Under the chuck of a wafer coater we need a ring that covers the middle of the bowl, sheds drips outward and spreads the exhaust's suction evenly. 40 a year; it is taken out for cleaning.

Datum: the spin axis and the top of a sleeve, 76 mm across, bore 48, with three M4 threads on radius 31.
- Above: the chuck's underside begins 14 up, beside its 40 mm hub, and turns at 6000 rpm. Wafers of 300 lie 24 up.
- Below: the exhaust pipe stands 95 off the axis, under a cap 46 across whose top is 10 down. It draws up to 80 m³/h.
- The bowl's floor is 60.5 down at a drain gutter on radius 125, and rises evenly to 46.6 down at radius 200. Spray that lands outside the ring must still drain to the gutter.

Resist, PGMEA and isopropanol wet it, at 15 to 35 °C.

Drips should run away from the spindle, so the ring's crown falls 6 mm outward. It ends at radius 168, 18 beyond a 300 mm wafer's edge. HDPE stands the solvents, and a disc of plate can be turned and milled without a mould.

Its top is 11 over the sleeve, about 3 below the turning chuck, so the three M4 screws are countersunk in a flat round the bore. A socket 4 deep centres the ring on the sleeve with 0.3 play. The disc's underside clears the exhaust cap by 6.

One pipe off to the side would draw mostly from its own side. A 7 mm skirt therefore reaches 52 down, to within 1 mm of the floor at its outer edge, and most of the air has to enter by 18 half-round scallops, 20 wide. Together they open 18 x π/2 x 10² = 2830 mm², so 80 m³/h passes at no more than 8 m/s. Liquid drains inward through the same scallops.

CAD program (build123d, mm):

```python
"""Plenum ring. Is screwed on the sleeve at z = 0. Its crown sheds the chuck's drips outward; its scalloped skirt evens out the suction."""

import math
from build123d import *

CLEAR = {2.5: 2.9, 3: 3.4, 4: 4.5, 5: 5.5, 6: 6.6, 8: 9}
SINK_D = 8.96  # ISO 10642 M4
SLEEVE_D = 76
SLEEVE_TOP = 312
THROAT_D = 48
PLENUM_SCREW_R = 31
PLENUM_R, PLENUM_Z, PLENUM_EDGE, PLENUM_TOP = 168, 260, 317, 323
PLENUM_WALL, SCALLOPS, SCALLOP_D = 7, 18, 20
DOWN = (Align.CENTER, Align.CENTER, Align.MAX)
PX = (1, 0, 0)
PY = (0, 1, 0)
PZ = (0, 0, 1)
CUT = Mode.SUBTRACT


def at(x, y, z, way=PZ, x_dir=None):
    """A place whose z axis points along way."""
    return Plane((x, y, z), x_dir=x_dir or (PY if way[0] else PX), z_dir=way).location


def ring(radius, count, start=0):
    return [polar(radius, start + 360 * k / count) for k in range(count)]


def polar(radius, angle):
    return radius * math.cos(math.radians(angle)), radius * math.sin(math.radians(angle))


def outline(points, plane=Plane.XY):
    """A closed outline; a third number rounds that corner."""
    with BuildSketch(plane) as sketch:
        Polygon(*[p[:2] for p in points], align=None)
        for x, y, radius in (p for p in points if len(p) > 2):
            fillet(sketch.vertices().sort_by_distance((x, y, 0))[0], radius)
    return sketch.sketch


def section(points):
    """A half section (r, z) to revolve about z."""
    return outline(points, Plane.XZ)


def drill(places, d, depth):
    """Holes that go in at each place, against its z axis."""
    with Locations(*places):
        Cylinder(d / 2, depth, align=DOWN, mode=CUT)


def level(points, z, way=PZ):
    return [at(x, y, z, way) for x, y in points]


PLENUM_SCREWS = ring(PLENUM_SCREW_R, 3)

with BuildPart() as part:
    hem, edge, top = (z - SLEEVE_TOP for z in (PLENUM_Z, PLENUM_EDGE, PLENUM_TOP))
    throat, seat, skirt = THROAT_D / 2, SLEEVE_D / 2 + 0.3, PLENUM_R - PLENUM_WALL
    revolve(section([(throat, 0), (seat, 0), (seat, -4), (skirt, -4, 3), (skirt, hem), (PLENUM_R, hem), (PLENUM_R, edge, 2), (SLEEVE_D / 2, top), (throat, top)]))
    drill([Rot(0, 0, 360 * k / SCALLOPS) * at(PLENUM_R + 1, 0, hem, PX) for k in range(SCALLOPS)], SCALLOP_D, 2 * PLENUM_WALL)
    with Locations(*level(PLENUM_SCREWS, top)):  # under the chuck
        CounterSinkHole(CLEAR[4] / 2, SINK_D / 2, counter_sink_angle=90)

result = part.part
```
